This part pulls a 5C collet shut in a rotary indexer's spindle, passes 27 mm bar, and is screwed by hand, from the rear, onto the collet's 1.238-20 thread. Measured ahead of the head's rear face, which it may never pass, it slides in a 36.2 mm spindle bore from 41 to 135 mm; twelve 10 mm balls centred at 25 mm, bearing on a flat face at 30 mm, are squeezed in from 25.4 to 23.2 mm radius and must draw it back 1 mm with 5 kN; a 42 x 37 mm wave spring seated at 33.5 mm returns it through a retaining ring at 38.5 mm; and a sprung 4 mm round-nosed pin at 45 mm keeps the hand setting in steps under 0.04 mm. The cam sleeve round it starts at 13 mm with a 56.4 mm bore, coolant gets in, and 1,200 are needed a year.

The balls move in 2.2 mm and must draw the tube 1 mm, so they press on a cone 25° off square to the axis: 2.2 x tan 25° = 1.03 mm. Each bears on it at a point with 5,000 / 12 / cos 25° = 460 N, which would dent soft steel. I turn the tube from 20MnCr5, case-harden it from the cone to the flutes and grind it. The collet thread stays uncased and tough.

The 30 mm bore clears the bar by 1.5 mm a side. The smallest section, at the 34.4 mm retaining-ring groove, carries 5,000 N / 222 mm² = about 22 MPa.

Thirty-six flutes give steps of 1.27 / 36 = 0.035 mm, and are long enough to keep the pin engaged during the draw. The 60 mm handwheel is in one piece with the tube and stays 2 mm inside the rear face when shut. Ahead of it the outside steps down, so sleeve, balls and spring go on from the front.

The part in CadQuery (millimetres):

```python
"""Drawtube."""

import math

import cadquery as cq

COLLET_THREAD_D, COLLET_THREAD_DRILL = 31.45, 30  # 5C draw thread, 1.238-20
BALL_D = 10
BALL_S = 25
BALL_R = 25.4
BALL_TRAVEL = 2.2
WEDGE = 25
SLOPE = math.tan(math.radians(WEDGE))
SLEEVE_S = 13
SLEEVE_MOUTH = 2 * BALL_R + BALL_D
SLEEVE_LAND = SLEEVE_MOUTH - 2 * BALL_TRAVEL
TUBE_D, TUBE_ENDS, WHEEL_D, WHEEL_S = 36, (3, 133), 60, SLEEVE_S - 1  # shut, it stays 2 inside the rear face
CONE = [
    (d, BALL_S - BALL_D / 2 / math.cos(math.radians(WEDGE)) + (BALL_R - d / 2) * SLOPE)
    for d in (SLEEVE_LAND - 0.2, TUBE_D)
]
CLIP_GROOVE, COLLET_RELIEF = (34.4, 38.5, 1.4), (31.8, 110, 3)  # d, z, width
FLUTES, FLUTE_D, FLUTE_ENDS, FLUTE_DEPTH = 36, 4, (44, 48.5), 0.5  # a click is 0.035 of draw
DETENT_R = TUBE_D / 2 - FLUTE_DEPTH

(start, end), bore = TUBE_ENDS, COLLET_THREAD_DRILL
groove_d, groove_z, groove_width = CLIP_GROOVE
relief_d, relief_z, relief_width = COLLET_RELIEF

# half section, as (diameter, z)
section = [
    (bore, start),
    (WHEEL_D - 2 * 0.8, start),
    (WHEEL_D, start + 0.8),
    (WHEEL_D, WHEEL_S - 0.5),
    (WHEEL_D - 2 * 0.5, WHEEL_S),
    (CONE[0][0], WHEEL_S),
    *CONE,
    (TUBE_D, groove_z),
    (groove_d, groove_z),
    (groove_d, groove_z + groove_width),
    (TUBE_D, groove_z + groove_width),
    (TUBE_D, end - 0.5),
    (TUBE_D - 2 * 0.5, end),
    (COLLET_THREAD_D, end),
    (COLLET_THREAD_D, relief_z + relief_width),
    (relief_d, relief_z + relief_width),
    (relief_d, relief_z),
    (bore, relief_z),
]
tube = (
    cq.Workplane("XZ")
    .polyline([(d / 2, z) for d, z in section])
    .close()
    .revolve(360, (0, 0, 0), (0, 1, 0))
)

# a round-ended flute, repeated around the tube
r = FLUTE_D / 2
low, high = FLUTE_ENDS
mid = r * math.sqrt(0.5)
flute = (
    cq.Workplane("XZ")
    .moveTo(0, low - r)
    .threePointArc((mid, low - mid), (r, low))
    .lineTo(r, high)
    .threePointArc((mid, high + mid), (0, high + r))
    .close()
    .revolve(360, (0, 0, 0), (0, 1, 0))
)
flutes = (
    cq.Workplane("XY")
    .polarArray(DETENT_R + r, 0, 360, FLUTES)
    .eachpoint(lambda loc: flute.val().moved(loc))
)

result = tube.cut(flutes)
```
